The grease in a cart's wheel hub has to stay in, and yard water out, at the hub's open outer end. That end is a turned face 140 mm across with a bore of 109.95 mm, chamfered 1.5 mm deep at its mouth, and three M6 threads, 13 mm deep, on a 125 mm circle; a fixed axle stops 11 mm inside the face while the hub turns round it, and the tyre's side stands 23 mm outside the face. No load acts on the closure beyond splashes and stones, it comes off whenever the bearings are set, and the yearly need is forty.

Since the closure turns with the hub, a static seal is enough. I use an O-ring of 105 x 3 mm round a spigot, because it seals on the turned bore and lets the cap come off again and again without sealant.

The spigot is 109.8 mm across and 9 mm long, which leaves 2 mm to the axle. Its groove is 4 mm wide with a 105.2 mm floor, so the ring has 2.375 mm of height and is squeezed by 21%. The groove starts 2.5 mm in, past the bore's 1.5 mm chamfer.

The disc is 138 mm across and 6 mm thick. With low screw heads it stays well inside the tyre's side, so a kerb meets rubber first. Three 6.6 mm holes take the screws.

All of it is round, so it is turned from S355, drilled and zinc-plated.

The part in build123d (millimetres):

```python
"""Hub cap."""

import math
from build123d import *

BEARING_OD = 110
HUB_PILOT = 140
CAP_T = 6
CAP_SPIGOT = 9
CAP_PLAY = 0.2
CAP_PCD = 125
CAP_SCREWS = 3
CAP_GROOVE_D = 105.2
CAP_GROOVE = (-6.5, -2.5)


def polar(radius, angle):
    return radius * math.cos(math.radians(angle)), radius * math.sin(math.radians(angle))


def bolt_circle(pcd, count, start=0, at=(0, 0)):
    return [(at[0] + x, at[1] + y) for x, y in (polar(pcd / 2, start + 360 * k / count) for k in range(count))]


CAP_HOLES = bolt_circle(CAP_PCD, CAP_SCREWS)


def half_section(points):
    """What is revolved about z, from (diameter, z) points."""
    with BuildSketch(Plane.XZ) as section:
        Polygon(*[(d / 2, z) for d, z in points], align=None)
    return section.sketch


CAP_D = HUB_PILOT - 2
CAP_OUTSIDE = [(BEARING_OD - CAP_PLAY - 2, -CAP_SPIGOT), (BEARING_OD - CAP_PLAY, 1 - CAP_SPIGOT), (BEARING_OD - CAP_PLAY, 0), (CAP_D, 0), (CAP_D, CAP_T)]

with BuildPart() as cap:
    revolve(half_section([(0, -CAP_SPIGOT), *CAP_OUTSIDE, (0, CAP_T)]), Axis.Z)
    revolve(half_section([(CAP_GROOVE_D, z) for z in CAP_GROOVE] + [(BEARING_OD, z) for z in CAP_GROOVE[::-1]]), Axis.Z, mode=Mode.SUBTRACT)
    with Locations(*CAP_HOLES):
        Hole(3.3)

result = cap.part
```
